On the output side of a robot gearbox, this half of a split bearing ring holds crossed rollers (4 mm, on a 47 mm circle) against an 81.9 N m tilt and carries a 40 x 52 x 6 mm shaft seal that keeps dust out and grease in. With its joint face to the rear half as zero, the rollers' plane is at 2 mm, the rear half's 58 mm spigot ends there too, the 46 mm inner ring reaches 5 mm, the seal's outer face is at 11.5 mm and the turning arm link at 12.5 mm. Twelve M3 x 25 screws on a 64 mm circle clamp it, at 22.5° steps with every fourth place left out, and need 17.5 mm beyond the joint face; in the gaps four M2 screws arrive from behind and reach 3.5 mm in, the frame's bore is 72 mm, and a year's need is 2,000.

The rollers need a hard track, so the ring is 100Cr6 turned from bearing tube, hardened at the raceway and ground.

The M3 screws set its thickness. With 17.5 mm needed beyond the joint face, the 25 mm screws put their heads' seat at 7.5 mm. The heads then end at 10.5 mm, 2 mm short of the turning link.

The seal needs more depth than that, so a collar rises to 11.5 mm. At 56.5 mm diameter it clears the screw heads by 1 mm and leaves a 2.25 mm wall round the seal. The seat is 6.3 mm deep for the 6 mm seal, which goes in flush.

The 58 mm register is 2.5 mm deep for a 2 mm spigot, so the spigot doesn't bottom. Its mouth has a 0.6 mm chamfer, which clears the 0.5 mm fillet at the spigot's root, so the halves meet on their faces. A 0.4 mm chamfer would ride 0.008 mm up the fillet and hold them apart by more than the rollers' 0.003 mm preload. The M2 threads are blind, 4.3 mm deep, so nothing leaks through them to the front. The outside is 70 mm, 1 mm a side inside the frame's bore.

The model, in build123d:

```python
"""Front outer ring. Z points from the motor toward the output, and the joint face with the rear half lies at z = 29.5."""

import math
from build123d import *

EDGE = 0.3  # usual edge break
FILLET_R = 0.5  # inside corners of hardened pieces
SEAM = 0.2  # edge break where two rings meet
LEAD = 0.5  # lead-in of pilots and bores
MOUTH = 0.2  # countersink of drilled and tapped holes, a side
POINT = 140  # of the carbide drills
PITCH = {2: 0.4, 2.5: 0.45, 3: 0.5, 4: 0.7, 5: 0.8, 6: 1}  # ISO coarse threads
SEAT_Z = 20.5
BEARING_D, BEARING_W = 70, 16.5
FACE_Z = SEAT_Z + BEARING_W
SPLIT_Z = 29.5  # the halves of the outer ring meet here, on ground faces with a film of flange sealant
REGISTER_D, REGISTER_H = 58, 2  # the rear half's spigot centres the front half; each is ground in one holding with its raceway
REGISTER_LEAD = 0.6  # clears the 0.5 fillet at the spigot's root, so that the halves meet on their faces
RACE_Z = SPLIT_Z + REGISTER_H  # the rollers' plane
COLLAR_D, COLLAR_Z = 56.5, 41
ROLLER_PCD = 47
ROLLER_D = 4
RACE_PRELOAD = 0.003  # the vees are ground so much under the rollers, and each bearing is gauged and gets the grade of roller that keeps it so
RING_GAP = 0.5  # from the rollers' circle to each ring
RACE_RELIEF_W = 1  # run-out of the wheel at the bottom of each vee
SCREW_PCD, SCREW_PLACES, SCREW_GROUPS = 64, 16, 4  # every fourth place is left out
SCREW_HOLE_D = 3.4
JOIN_D = 2
JOIN_TAP_DEPTH, JOIN_DRILL_DEPTH = 4.3, 5.2
SEAL_D, SEAL_W = 52, 6
SEAL_SEAT_DEPTH = SEAL_W + 0.3  # DIN 3760; the seal is pressed in flush


def polar(pcd, angle):
    return pcd / 2 * math.cos(math.radians(angle)), pcd / 2 * math.sin(math.radians(angle))


def spaced(count, start=0):
    return [start + 360 * k / count for k in range(count)]


SCREW_STEP = 360 / SCREW_PLACES
JOIN_HOLES = SCREW_PCD, spaced(SCREW_GROUPS, SCREW_STEP)
SCREW_HOLES = SCREW_PCD, [a + SCREW_STEP * k for a in JOIN_HOLES[1] for k in range(1, SCREW_PLACES // SCREW_GROUPS)]


def at(pattern, z, flipped=False):
    """The places of a hole pattern at height z; flipped ones look toward the motor."""
    return [Location((*polar(pattern[0], a), z), (180 * flipped, 0, 0)) for a in pattern[1]]


def contour(corners):
    """A closed half section with its corners broken, as (r, z, radius of the arc that leads there, + to the left, or 0).
    A corner is (diameter, z), (diameter, z, "C", chamfer) or (diameter, z, "R", radius)."""
    points, nodes = [Vector(c[0] / 2, c[1]) for c in corners], []
    for k, (here, corner) in enumerate(zip(points, corners)):
        kind, size = corner[2:] or ("", 0)
        back, on = (points[k - 1] - here).normalized(), (points[(k + 1) % len(points)] - here).normalized()
        leg = size / math.tan(math.radians(back.get_angle(on)) / 2) if kind == "R" else size
        nodes.append((*tuple(here + back * leg)[:2], 0))
        if kind:
            nodes.append((*tuple(here + on * leg)[:2], math.copysign(size, on.cross(back).Z) * (kind == "R")))
    return nodes


def half_section(corners):
    """The sketch that a turned piece is revolved from."""
    nodes = contour(corners)
    with BuildSketch(Plane.XZ) as sketch:
        with BuildLine():
            for start, end in zip([nodes[-1], *nodes], nodes):
                if end[2]:
                    RadiusArc(start[:2], end[:2], -end[2])
                else:
                    Line(start[:2], end[:2])
        make_face()
    return sketch.sketch


def point_length(d):
    return d / 2 / math.tan(math.radians(POINT / 2))


def blind_hole(d, depth, drill_d, drill_depth, mouth=MOUTH):
    """The room of a tapped or fitted blind hole that goes down from z = 0, with countersink, drilled end and point."""
    top = [(d + 2 * mouth, 0), (d, -mouth)] if mouth else [(d, 0)]
    with BuildPart() as hole:
        revolve(half_section([(0, 0), *top, (d, -depth), (drill_d, -depth), (drill_d, -drill_depth), (0, -drill_depth - point_length(drill_d))]), Axis.Z)
    return hole.part


def tapped_hole(d, depth, drill_depth, mouth=MOUTH):
    return blind_hole(d, depth, d - PITCH[d], drill_depth, mouth)


def sunk_hole(d, depth=None):
    CounterSinkHole(d / 2, d / 2 + MOUTH, depth, 90)


RACE_DEPTH = (ROLLER_D - RACE_PRELOAD) / math.sqrt(2)  # from the rollers' circle to the point of each vee
RACE_SPAN = RACE_DEPTH - RING_GAP  # half the width of a vee at the ring's face
RACE_FOOT = RACE_DEPTH - RACE_RELIEF_W / 2  # where its flanks run into the relief
RING_BORE_D = ROLLER_PCD + 2 * RING_GAP
FRONT_RING_SECTION = {
    "register mouth": (REGISTER_D, SPLIT_Z, "C", REGISTER_LEAD),
    "split": (BEARING_D, SPLIT_Z, "C", SEAM),
    "face": (BEARING_D, FACE_Z, "C", EDGE),
    "collar root": (COLLAR_D, FACE_Z, "R", FILLET_R),
    "collar": (COLLAR_D, COLLAR_Z, "C", EDGE),
    "seal mouth": (SEAL_D, COLLAR_Z, "C", LEAD),
    "seal seat": (SEAL_D, COLLAR_Z - SEAL_SEAT_DEPTH, "R", FILLET_R),
    "bore": (RING_BORE_D, COLLAR_Z - SEAL_SEAT_DEPTH),
    "race": (RING_BORE_D, RACE_Z + RACE_SPAN),
    "race foot": (ROLLER_PCD + 2 * RACE_FOOT, RACE_Z + RACE_RELIEF_W / 2),
    "register": (REGISTER_D, RACE_Z + RACE_RELIEF_W / 2, "R", FILLET_R),
}

tapped = tapped_hole(JOIN_D, JOIN_TAP_DEPTH, JOIN_DRILL_DEPTH)
with BuildPart() as ring:
    revolve(half_section([*FRONT_RING_SECTION.values()]), Axis.Z)
    with Locations(*at(SCREW_HOLES, SPLIT_Z, True)):
        sunk_hole(SCREW_HOLE_D)
    with Locations(*at(JOIN_HOLES, SPLIT_Z, True)):
        add(tapped, mode=Mode.SUBTRACT)

result = ring.part
```
